Cover for the drive end of a pallet truck: it keeps hands, dust and knocks off motor, hydraulics and electronics. Positions are from the bulkhead's rear face, the centreline and the floor.

- Bulkhead: 12 mm thick, 335 to each side, top at 856; two M6 threads at 828 high, 270 out.
- Skirt around the foot: inner faces 346 out and 269 behind. Its side edges dip to 245 high.
- Steering neck, 90 in diameter, turns 133 behind; the part on top of it starts at 597, is 125 across and comes off before the cover does.
- Inside, units stand up to 540 high. Above 580, guides reach 49 behind and rise to 610; a lifting bracket reaches 44 and rises to 642.
- A console with key switch, gauge and disconnect button sits on the upper front. The button's body passes down 23 behind, 70 out. Gauge and key switch pass through the cover's sloping face on the centreline, 38 and 78 down it from 880 high. Four 4.2 screws hold the console from inside, 75 and 195 down that face and 120 to each side.
- Two battery leads, 11 thick, come over the bulkhead 8 behind, 188 and 200 out on the button's side, and stay connected when the cover is lifted off. A cable 8 thick, 8 behind and 211 out, and the key switch's lead, 4 thick, 17 behind and 194 out, come the same way.
- A 40 mm hole in the roof, closed by a plug, lies over the hydraulic power pack, 143 behind and 215 out on the other side.
- 25 a year.

The cover is about 690 wide and 645 high, and an injection mould that size cannot pay at 25 a year. I form it from ABS sheet, with a 3 mm wall, over a one-sided tool.

Forming sets the shape. The sides close in by 12 mm each towards the rear and the roof falls 4 degrees, so the shell draws off towards its open front. Roof edges have a radius of 90 and the rear corners 110, which keeps the sheet from thinning sharply. The inner corner where the tower meets the roof has a radius of 10, because the sheet cannot follow a sharp corner there without thinning. For the same reason the floors of the two screw pockets meet their walls with a radius of 3, which leaves each screw's head a flat 14 across.

The roof is at 588 over the neck, under the steering head, with a 96 mm hole that leaves 3 all round. The foot ends at 235, inside the skirt and below its edge. At the front a tower rises to 880 to clear the guides and carry the console. The two M6 screws sit in conical pockets. The hole for the battery leads is open to the front, so the hood comes away past them.

The part in CadQuery (millimetres):

```python
"""Hood. x points rearward, with the bulkhead's rear face at x = 482; y = 0 is the centreline and z = 0 the floor."""

import cadquery as cq

CLEAR = {3: 3.4, 4: 4.5, 5: 5.5, 6: 6.6, 8: 9, 10: 11, 12: 13.5, 16: 17.5}
COVER_WALL = 3
STEER_X = 615
BULKHEAD_X = 470
BULKHEAD_T = 12
DECK_FRONT = BULKHEAD_X + BULKHEAD_T
NECK_D = 90
HOOD_HALF, HOOD_REAR_HALF, HOOD_REAR, HOOD_CORNER, HOOD_EDGE = 344, 332, 749, 110, 90
HOOD_BOTTOM, HOOD_TOP, HOOD_SLOPE = 235, 588, 4
TOWER_X, TOWER_TOP, TOWER_LEAN, TOWER_EDGE = 505, 880, 6.5, 22
HOOD_SCREW = (270, 828)
HOOD_PLUG_AT, HOOD_PLUG_D = (625, -215), 40
MAIN_LEAD_AT, MAIN_LEAD_NOTCH = (484, 200), 44  # open to the front, so the hood comes off past the leads
CONSOLE_SCREWS = [(x, y) for x in (75, 195) for y in (-120, 120)]  # down the tower's face and across
DISCONNECT_AT = (505, 70)
KEY_DROP = 78
BATTERY_GAUGE_DROP = 38
DOWN = (0, 0, -1)
REAR = (1, 0, 0)
FRONT = (-1, 0, 0)
SIDES = (-1, 1)


def tilted(x, z, angle):
    """A plane on the centreline, turned about y."""
    return cq.Plane(cq.Location((x, 0, z), (0, 1, 0), angle))


def beyond(plane, offset=0):
    """A block that fills the space on the plane's outer side."""
    return cq.Workplane(plane).workplane(offset=offset).rect(3000, 3000).extrude(1000)


def drill(d, start, way, depth):
    """A hole's cutter that ends in a twist drill's point."""
    start, way = cq.Vector(start), cq.Vector(way)
    point = cq.Solid.makeCone(d / 2, 0, 0.3 * d, start + way * depth, way)
    return cq.Workplane(obj=cq.Solid.makeCylinder(d / 2, depth, start, way)).union(cq.Workplane(obj=point))


HOOD_ROOF = tilted(STEER_X, HOOD_TOP, HOOD_SLOPE)
TOWER_FACE = tilted(TOWER_X, TOWER_TOP, 90 - TOWER_LEAN)  # z out of the face, x down it


def hood_body(wall=0, past=0):
    """The hood's outside, or with a wall its inside, which runs on past the open edges."""
    front, bottom = BULKHEAD_X - past, HOOD_BOTTOM - past
    half = HOOD_HALF - wall + past * (HOOD_HALF - HOOD_REAR_HALF) / (HOOD_REAR - BULKHEAD_X)
    rear, rear_half = HOOD_REAR - wall, HOOD_REAR_HALF - wall
    tower = (
        cq.Workplane("XY")
        .workplane(offset=bottom + 20)
        .polyline([(front, 3 - half), (HOOD_REAR, 3 - rear_half), (HOOD_REAR, rear_half - 3), (front, half - 3)])
        .close()
        .extrude(TOWER_TOP)
        .cut(beyond(TOWER_FACE, -wall))
        .cut(beyond(tilted(TOWER_X, TOWER_TOP - wall, 3)))
        .edges()
        .filter(lambda e: e.Center().x > front + 1 and e.Center().z > bottom + 21)
        .fillet(TOWER_EDGE - wall)
    )
    body = (
        cq.Workplane("XY")
        .workplane(offset=bottom)
        .polyline([(front, -half), (rear, -rear_half), (rear, rear_half), (front, half)])
        .close()
        .extrude(HOOD_TOP)
        .edges("|Z")
        .edges(">X")
        .fillet(HOOD_CORNER - wall)
        .cut(beyond(HOOD_ROOF, -wall))
        .faces(">Z")
        .edges()
        .filter(lambda e: e.Center().x > front + 1)
        .fillet(HOOD_EDGE - wall)
        .union(tower)
    )
    # where the tower meets the roof; it runs on round the tower's sides
    body = (
        body.edges()
        .filter(
            lambda e: TOWER_X < e.Center().x < STEER_X
            and abs(e.Center().y) < 1
            and abs(e.Center().z - HOOD_TOP) < 10
        )
        .fillet(10 + wall)
    )
    for s in SIDES:  # screw pockets
        at = cq.Vector(DECK_FRONT + COVER_WALL - wall, s * HOOD_SCREW[0], HOOD_SCREW[1])
        pocket = cq.Solid.makeCone(9 + 0.7 * wall, 25 + 0.7 * wall + 0.4 * wall, 40 + wall, at, cq.Vector(REAR))
        body = body.cut(cq.Workplane(obj=pocket))
    body = body.faces("%CONE").edges().filter(lambda e: e.BoundingBox().xmin > TOWER_X - 10).fillet(5 - wall)
    # the pockets' floors
    return body.faces("%CONE").edges().filter(lambda e: e.BoundingBox().xmax < TOWER_X - 10).fillet(3 + wall)


HOOD_HOLES = [  # diameter, mouth, way, depth
    (NECK_D + 6, (STEER_X, 0, HOOD_TOP + 10), DOWN, 40),
    (HOOD_PLUG_D, HOOD_ROOF.toWorldCoords((HOOD_PLUG_AT[0] - STEER_X, HOOD_PLUG_AT[1], 2)), HOOD_ROOF.zDir * -1, 20),
    (44, (*DISCONNECT_AT, TOWER_TOP + 5), DOWN, 50),
    (MAIN_LEAD_NOTCH, (*MAIN_LEAD_AT, TOWER_TOP + 5), DOWN, 50),
    *[(26, TOWER_FACE.toWorldCoords((x, 0, 1)), TOWER_FACE.zDir * -1, 8) for x in (KEY_DROP, BATTERY_GAUGE_DROP)],
    *[(CLEAR[6], (DECK_FRONT + COVER_WALL + 1, s * HOOD_SCREW[0], HOOD_SCREW[1]), FRONT, 8) for s in SIDES],
    *[(4.5, TOWER_FACE.toWorldCoords((x, y, 1)), TOWER_FACE.zDir * -1, 8) for x, y in CONSOLE_SCREWS],
]

hood = hood_body().cut(hood_body(COVER_WALL, 10))  # formed from sheet at this number
for hole in HOOD_HOLES:
    hood = hood.cut(drill(*hole))

result = hood
```
